- Seat for a lift's drive unit, and the means of tightening its two belts.
- Datum: output shaft's axis, on the plane of the post tops; z up, in mm.
- Four fixed posts, 12 across and 35 high, M6 threads in their tops, at (±43, −28) and (±43, 96).
- Angle gearbox above, shaft down: pilot 50 across and 4 long, M5 threads on a 70 circle at 5°, 95°, 185° and 275° from x.
- The shaft's pulley, 54 across, begins 7 below the plane.
- The belts pull mainly toward +y, 240 N in their tight runs under load and twice that at peak.
- Take-up: 8 mm along y, set finely and held.
- Drive unit: 3 kg.
- Annual need: 2,000.

The plate has to slide on its posts and be pulled against the belts, so it is a flat seat with one flange bent down: 4 mm S235, laser-cut and zinc-plated. Four millimetres also matches the length of the gearbox's pilot.

Four slots for M6 screws, each with 8 mm of travel along y, guide the plate and clamp it once the belts are tight.

The flange hangs 22 mm beyond the front posts. Two tapped M5 holes in it, at z −18, take screws that bear on those posts and draw the plate toward −y. Two screws, 86 apart, also let the fitter keep the plate from skewing in its slots. The flange ends at z −26, 9 above the base.

The pilot hole has 0.3 mm of play. Between the rear posts the plate is open, 56 wide, which leaves two arms of 25.

CAD program (CadQuery, mm):

```python
"""Motor plate. The lift drive's seat. It slides in its slots, and two screws in its flange draw the belts tight."""

import cadquery as cq

SIDES = (-1, 1)  # left and right, or front and rear


def corners(dx, dy, centre=(0, 0)):
    return [(centre[0] + a * dx, centre[1] + b * dy) for a in SIDES for b in SIDES]


CLEAR = {3: 3.4, 4: 4.5, 5: 5.5, 6: 6.6, 8: 9, 10: 11}
LIFT_AT = (-180, -175)
LIFT_TURN = 50  # degrees by which the gearbox, and with it its four holes, is turned about the shaft
PLATE_Z = 135
PLATE_T = 4
PLATE_POSTS = corners(43, 62, (LIFT_AT[0], -141))
JACK_Z = 117
JACK_TAB = 22
GEARBOX = 64
GEARBOX_PILOT = 50

posts = [(x - LIFT_AT[0], y - LIFT_AT[1]) for x, y in PLATE_POSTS]
(x0, y0), (x1, y1) = posts[0], posts[-1]
tab = y0 - JACK_TAB
foot = JACK_Z - PLATE_Z - 8
end = y1 + 13

window = (
    cq.Workplane("XY")
    .box(GEARBOX - 8, 100, PLATE_T, centered=(True, True, False))
    .edges("|Z")
    .fillet(8)
    .translate((0, 100, 0))
)

plate = (
    cq.Workplane("YZ")
    .moveTo(tab, foot)
    .lineTo(tab, -PLATE_T)
    .tangentArcPoint((tab + PLATE_T, 0), relative=False)
    .lineTo(end, 0)
    .lineTo(end, PLATE_T)
    .lineTo(tab + PLATE_T, PLATE_T)
    .tangentArcPoint((tab - PLATE_T, -PLATE_T), relative=False)
    .lineTo(tab - PLATE_T, foot)
    .close()
    .extrude((x1 - x0) / 2 + 10, both=True)
    .edges("|Z")
    .edges(">Y")
    .fillet(8)
    .cut(window)
)

plate = (
    plate.copyWorkplane(cq.Workplane("XY"))
    .pushPoints([(0, 0)])
    .circle((GEARBOX_PILOT + 0.3) / 2)
    .cutBlind(PLATE_T)
    .polarArray(35, 45 + LIFT_TURN, 360, 4)
    .circle(CLEAR[5] / 2)
    .cutBlind(PLATE_T)
    .pushPoints(posts)
    .slot2D(8 + CLEAR[6], CLEAR[6], 90)
    .cutBlind(PLATE_T)
)

plate = (
    plate.copyWorkplane(cq.Workplane("XZ", origin=(0, tab, 0)))
    .pushPoints([(x, JACK_Z - PLATE_Z) for x in (x0, x1)])
    .circle(5 / 2)
    .cutBlind(PLATE_T)
)

result = plate
```
